We need a bar that hangs from a robot's deck beside the lidar and hands the deck's load to an upright on the lidar's seat. Once the two are unscrewed, seat and lidar must slide out from under the deck.

Heights are from the seat's top, distances sideways from the lidar's axis. The deck ends below in a flat plate at 90 mm height, with a 6.6 mm hole at 69 mm distance, open from above. The plate and the deck floor on it are 6.5 mm thick together. The upright's inner face is at 74 mm. It has two 5.5 mm holes, at 20 and 61 mm height, and screws come through them from outside. The lidar is 100 mm in diameter and looks past the bar.

The bar carries 250 N down, and 100 N fore and aft. Rain, -20 to 50 °C. Make 80 a year.

A plain rectangular bar does this, cut by laser from 10 mm 6061-T6 plate, tapped and powder-coated.

It is 24 mm wide. Ten millimetres of thickness put its inner face 64 mm from the lidar's axis, which leaves 14 mm to the lidar's body. At that distance the bar hides 2 x atan(12 / 64) = 21 degrees of view on its side. Every extra millimetre of width would cost nearly another degree.

The thickness also gives both joints their threads. An M6 thread, 12 mm deep, enters the top end; a 16 mm screw from above reaches 9.5 mm into it. Two M5 threads go right through at 20 and 61 mm, so the joint to the upright is screwed from outside, without reaching in past the lidar.

The bar is 89 mm long and ends 1 mm above the seat. It therefore never stands on the seat, and the seat can slide out below it.

CAD program (build123d, mm):

```python
"""Hanger. Hangs from the deck's plate, on the inner side of the upright. x runs fore and aft, y is the height from the seat's top, and z = 0 is the bar's middle plane, 69 mm from the lidar's axis."""

from build123d import *

PITCH = {2.5: 0.45, 3: 0.5, 4: 0.7, 5: 0.8, 6: 1, 8: 1.25, 10: 1.5, 12: 1.75, 16: 2, 20: 1.5}  # M20 is the fine thread of cable glands
DECK_Z = 550
PLINTH_Z = (345, 441)
SEAT_T = 15
CROWN_T = 4
PILLAR_W = 24
PILLAR_T = 10
PILLAR_SCREWS_Z = (476, 517)
SEAT_Z = PLINTH_Z[1] + SEAT_T
CUT = Mode.SUBTRACT


def facing(point, way):
    return Location(Plane(point, z_dir=way))


def half_section(*points):
    """The (r, z) outline of a round piece."""
    return Face(Wire.make_polygon([(r, 0, z) for r, z in points]))


def tapped(d, depth):
    """A blind thread down from the current places, with the tap drill's run-out and point."""
    core, floor = (d - PITCH[d]) / 2, -depth - 2 * PITCH[d]
    section = half_section((0, 0), (d / 2, 0), (d / 2, -depth), (core, -depth), (core, floor), (0, floor - 0.6 * core))
    add(Solid.revolve(section, 360, Axis.Z), mode=CUT)


PILLAR_H = DECK_Z - CROWN_T - SEAT_Z - 1

with BuildPart() as hanger:
    with BuildSketch():
        with Locations((0, 1)):
            Rectangle(PILLAR_W, PILLAR_H, align=(Align.CENTER, Align.MIN))
        with Locations(*[(0, z - SEAT_Z) for z in PILLAR_SCREWS_Z]):
            Circle(5 / 2, mode=CUT)
    extrude(amount=PILLAR_T / 2, both=True)
    with Locations(facing((0, PILLAR_H + 1, 0), (0, 1, 0))):
        tapped(6, 12)

result = hanger.part
```
